- Holds a drone's sliding battery pack from above and carries the main circuit board. One per craft, 100,000 a year.
- Datum: tops of four 3.3 mm screw bosses in the body, z 0, at (±22.5, -23.5) and (±24.8, 21.5). The rear is +y.
- Pack: 32.4 wide, top at z -0.3, front at y -25 when home. Its sprung latches run at x ±20.3 behind y 15, from z -1.3 to -8.7. Each has a 1 mm barb whose rear face is at y 37.
- Circuit board: 0.8 mm thick, underside z 4.8, four grommets with 3 mm bores at (±19.5, ±7.5), lips squeezed from 1.2 to 1 mm by 1.4 x 4 thread-forming screws with 4.6 mm washers.
- Four power blades, 0.6 x 3.8 mm at 2.5 pitch, hang through at y -23.1.
- A push switch on the board sits at (0, 25).
- Load: 50 N on the pack, in or out.

The part is a roof with side walls, injection moulded in ABS, with all features along one mould direction. The roof is 1.1 mm thick, with three windows, and the walls are 1.3 mm.

The walls leave 0.2 mm each side of the pack. Two short front walls, one at each corner, stop it at y -25.1. Behind the barbs stand two catches at y 37.5, so the pack can be pushed 0.6 mm past the latching point and the barbs snap out freely. They overlap by 0.9 mm over some 7 mm of height, and 25 N on each gives about 4 MPa.

Two collars on a diagonal slip over the body's bosses and locate the bay before its four screws go in.

On top, four 4.6 mm posts carry the grommets, with 2.9 mm spigots through their bores. Slots of 1.1 x 4.2 mm steady the power blades. A peg on a cross rib ends 0.2 mm under the board at the switch, so a hard press can't bend it further.

CAD program (CadQuery, mm):

```python
"""Battery bay. Roof and side walls of the bay, with the main board's posts. Origin: the underside of the roof."""

import math
import cadquery as cq

DRAFT = 0.6
BIG, SMALL, MACHINE = 1.7, 1.4, 1.6  # thread-forming screws, and M1.6
PILOT = {BIG: 1.35, SMALL: 1.1}
CLEAR = {BIG: 1.9, SMALL: 1.6, MACHINE: 1.8}
TALL_BOSS = {BIG: 3.3, SMALL: 3}  # the body's screw bosses, across their tops
PILOT_PLAY = 0.2
CASE_FRONT = -25
LATCH_ROOT = 18
LATCH_X = 17.5
LATCH_THICK = 2.8
BARB_Y = 37
BARB = 1
BARB_RAMP = 6
HOOK = 0.9
OVERTRAVEL = 0.6
BAY_Z, BAY_HALF, BAY_MOUTH, BAY_BACK, BAY_DEEP, BAY_SIDE = 72.9, 16.4, 21.5, 39.5, 8.6, 5
BAY_WALL, BAY_ROOF, BAY_SCREWS, BAY_WINDOWS = 1.3, 1.1, [(22.5, -23.5), (24.8, 21.5)], [(-10, 17), (11.5, 22), (30.7, 6.4)]
BAY_STOP = CASE_FRONT - 0.1
RAIL_X = 13
CONTACT_PITCH = 2.5
CONTACT_THICK = 0.6
CONTACT_WIDE = 3.8
CONTACT_Y = -23.1
CONTACT_XS = [CONTACT_PITCH * (k - 1.5) for k in range(4)]
BOARD_Z = 77.7
BOARD_THICK = 0.8
BOARD_POST = (19.5, 7.5)
POST_D = 4.6
SPIGOT_D = 2.9
GROMMET_LIP = 1
BUTTON_Y = 25


def tan(degrees):
    return math.tan(math.radians(degrees))


def corners(x, y):
    return [(sx * x, sy * y) for sy in (-1, 1) for sx in (-1, 1)]


def peg(spots, d, tip, root):
    """Drafted round features, d across at the height tip and wider at the height root."""
    high = abs(root - tip)
    cone = cq.Solid.makeCone(d / 2 + high * tan(DRAFT), d / 2, high, cq.Vector(0, 0, root), cq.Vector(0, 0, tip - root))
    return cq.Workplane().pushPoints(spots).eachpoint(lambda loc: cone.moved(loc))


def seat(spot, d, mouth, floor, lead_in=0.3):
    """A round hole with a chamfered mouth, opening downwards."""
    return (
        cq.Workplane("XZ", origin=(*spot, 0))
        .polyline([(0, mouth), (d / 2 + lead_in, mouth), (d / 2, mouth + lead_in), (d / 2, floor), (0, floor)])
        .close()
        .revolve(360, (0, 0, 0), (0, 1, 0))
    )


def pilot(spots, size, mouth, floor):
    """Cored holes for thread-forming screws."""
    return peg(spots, PILOT[size] - 0.1, floor, mouth)


def drafted(points, root, tip, draft=DRAFT):
    """Extrudes an outline from the height root to the height tip, narrowing by the draft."""
    wide = cq.Wire.makePolygon([cq.Vector(x, y, root) for x, y in points], close=True)
    narrow = wide.offset2D(-abs(tip - root) * tan(draft), "intersection")[0]
    narrow = narrow.moved(cq.Location(cq.Vector(0, 0, tip - root)))
    return cq.Workplane(obj=cq.Solid.makeLoft([wide, narrow], True))


def bay_screw_spots():
    return [(side * x, y) for x, y in BAY_SCREWS for side in (-1, 1)]


outer, mouth, step = BAY_HALF + BAY_WALL, BAY_MOUTH + BAY_WALL, LATCH_ROOT - LATCH_THICK - 1
front, lip, catch_from = BAY_STOP - BAY_WALL, BAY_BACK - 2.5, BARB_Y - BARB_RAMP - 2
catch_x, catch_y = LATCH_X + LATCH_THICK + BARB - HOOK, BARB_Y + OVERTRAVEL - (CASE_FRONT - BAY_STOP)
spigot_top = BOARD_Z + BOARD_THICK + GROMMET_LIP - BAY_Z
post_top = BOARD_Z - GROMMET_LIP - BAY_Z

side = [
    (BAY_HALF - 5, front), (outer, front), (outer, step - 2.6), (outer + 0.9, step - BAY_WALL),
    (mouth, step - BAY_WALL), (mouth, catch_from + 1), (BAY_MOUTH, catch_from + 1), (BAY_MOUTH, step),
    (BAY_HALF + 1.2, step), (BAY_HALF, step - 2.1), (BAY_HALF, BAY_STOP), (BAY_HALF - 5, BAY_STOP),
]
catch = [
    (BAY_MOUTH, catch_from), (mouth, catch_from), (mouth, BAY_BACK), (catch_x + 0.7, BAY_BACK),
    (catch_x, BAY_BACK - 1.2), (catch_x, catch_y), (BAY_MOUTH, catch_y),
]

bay = (
    cq.Workplane()
    .polyline([
        (0, front), (outer, front), (outer, step - 2.6), (mouth, step - 2.6),
        (mouth, BAY_BACK), (BAY_HALF + 3, BAY_BACK), (BAY_HALF - 3, lip), (0, lip),
    ])
    .close()
    .extrude(BAY_ROOF)
    # ears for the screws and the posts
    .pushPoints([(x - 4, y) for x, y in BAY_SCREWS])
    .slot2D(8 + 5.4, 5.4)
    .extrude(BAY_ROOF)
    .pushPoints([(BOARD_POST[0] - 2, sy * BOARD_POST[1]) for sy in (-1, 1)])
    .slot2D(4 + 5.4, 5.4)
    .extrude(BAY_ROOF)
    .mirror("YZ", union=True)
)
for y, long in BAY_WINDOWS:
    window = cq.Sketch().rect(2 * RAIL_X + 2, long).vertices().fillet(2)
    bay = bay.cut(cq.Workplane(origin=(0, y, 0)).placeSketch(window).extrude(BAY_ROOF))

# slots that steady the blades
blades = (
    cq.Workplane()
    .pushPoints([(x, CONTACT_Y) for x in CONTACT_XS])
    .rect(CONTACT_THICK + 0.5, CONTACT_WIDE + 0.4)
    .extrude(BAY_ROOF)
)
bay = (
    bay.cut(blades)
    .edges(cq.selectors.BoxSelector((-BAY_HALF - 1, lip - 0.01, -0.1), (BAY_HALF + 1, BAY_BACK + 1, 0.1)))
    .chamfer(0.5)
)

bay = bay.union(drafted(side, 0, -BAY_SIDE, draft=0.5).mirror("YZ", union=True))
bay = bay.union(drafted(catch, 0, -BAY_DEEP, draft=0.5).mirror("YZ", union=True))

# two collars locate it on the shell's bosses
collar_spots = bay_screw_spots()[::3]
bay = bay.union(
    cq.Workplane().pushPoints(collar_spots).circle((TALL_BOSS[BIG] + PILOT_PLAY + 2.2) / 2).extrude(-1.5)
)
for spot in collar_spots:
    bay = bay.cut(seat(spot, TALL_BOSS[BIG] + PILOT_PLAY, -1.5, 0))

posts = corners(*BOARD_POST)
bay = (
    bay.union(peg(posts, POST_D, post_top, BAY_ROOF))
    .union(peg(posts, SPIGOT_D, spigot_top, post_top))
    .cut(pilot(posts, SMALL, spigot_top, BAY_ROOF))
)

# backs the board under the power switch
rib = [
    (-mouth + 0.5, BUTTON_Y - 0.6), (mouth - 0.5, BUTTON_Y - 0.6),
    (mouth - 0.5, BUTTON_Y + 0.6), (-mouth + 0.5, BUTTON_Y + 0.6),
]
bay = bay.union(drafted(rib, BAY_ROOF, BOARD_Z - 0.7 - BAY_Z))
bay = bay.union(peg([(0, BUTTON_Y)], 2.4, BOARD_Z - 0.2 - BAY_Z, BAY_ROOF))

bay = bay.cut(cq.Workplane().pushPoints(bay_screw_spots()).circle(CLEAR[BIG] / 2).extrude(BAY_ROOF))

result = bay
```
